A hydraulic cylinder with 190 mm of stroke drives a wood shear that may use only 134 mm of it, or the blade strikes the frame. This part sits inside the cylinder on the 36 mm rod, between the piston and the gland, and ends the outward stroke. The bore is 63 mm, and the gland's inner face is 58 mm across. The piston can arrive with 86 kN behind it. Oil for the return stroke enters beside the gland and must reach the piston past this part. It works in clean hydraulic oil, must not rattle along the rod, and is needed 60 times a year.

The stroke to be taken away is 190 − 134 = 56 mm, and that is the tube's length. It is turned from S355 hollow bar, with square ends so that the gland is met evenly.

The bore is 35.96 mm, a light press on the 36 mm rod. The tube therefore stays against the piston and can't hammer to and fro.

The outside is 50 mm. That leaves a ring of 946 mm² to carry the stop: 86,000 / 946 = 91 MPa, well below the steel's yield. It also leaves 6.5 mm all round to the cylinder's wall, so the returning oil flows past freely. A tube that filled the bore would block it and could score the honed wall. The 50 mm end lies fully on the gland's 58 mm face. It needs no coating, since it always lies in oil.

The model, in FreeCAD:

```python
"""Shear stop tube."""

import FreeCAD as App
import Part
from FreeCAD import Vector

RAMS = {
    "Large": dict(rod=36),
}
STOP_TUBE, STOP_TIGHT = (50, 56), 0.04  # on the shear's rod: it ends the stroke before the blade strikes
outside = STOP_TUBE[0]
inside = RAMS["Large"]["rod"] - STOP_TIGHT
length = STOP_TUBE[1]

tube = Part.makeCylinder(outside / 2, length)
tube = tube.cut(Part.makeCylinder(inside / 2, length))

result = tube
Part.show(result)
```
